Hold a lead battery down in its tray inside a mobile robot, so that bumps and van journeys can't lift it.

- The battery is 77 mm wide, 181 mm long and weighs 5.4 kg. Datum: the centre of its flat top.
- Two upright M5 threaded rods pass the battery's sides, 46 mm to each side of the datum across its width. They rise 12 mm above the top.
- The terminals stand 76 mm from the datum along the length. A fuse on one of them begins 41 mm from the datum, and nothing metallic may come near it.
- The side wall of the robot is 89.8 mm from the datum.
- Opposite that wall, a 20 mm square frame post with 2 mm corners rises past the battery's top. Its face is 54 mm from the datum across the width, and it begins 8 mm from the datum along the length.
- Design for a jolt of 3 g upward, or 160 N.
- The battery is changed with ordinary hand tools.
- Two per robot, 40 a year.

A flat bar across the battery's width, drawn down by a nut on each rod, does the whole job. It is laser-cut from 3 mm stainless 304, 108 x 20 mm, with 3 mm corners and two 5.5 mm holes 92 mm apart.

With 160 N spread over the 77 mm battery, the bending moment in the middle is 80 N × (46 − 19.25) mm = 2.1 N m. The section modulus is 20 × 3² / 6 = 30 mm³, so the stress is 71 MPa, about a third of yield. The holes lie outside the battery, where the moment has died away.

At 20 mm wide the bar stays 31 mm clear of the fuse. Its end lies level with the face of the frame post, and its rounded corner passes the post's by only 0.8 mm, so the bar can't be longer or have square corners. The rods project 12 mm, which leaves 9 mm above the bar for a 4.7 mm nut. The bar stays flat, so it can go on either way up.

The part in CadQuery (millimetres):

```python
"""Battery bar."""

import cadquery as cq

BATTERY_ROD_PITCH = 92
BATTERY_BAR = (108, 20, 3)
CLEAR = {3: 3.4, 4: 4.5, 5: 5.5, 6: 6.6, 8: 9}

result = (
    cq.Workplane("XY")
    .box(*BATTERY_BAR, centered=(True, True, False))
    .edges("|Z")
    .fillet(3)
    .faces(">Z")
    .workplane(origin=(0, 0, 0))
    .rarray(BATTERY_ROD_PITCH, 1, 2, 1)
    .hole(CLEAR[5])
)
```
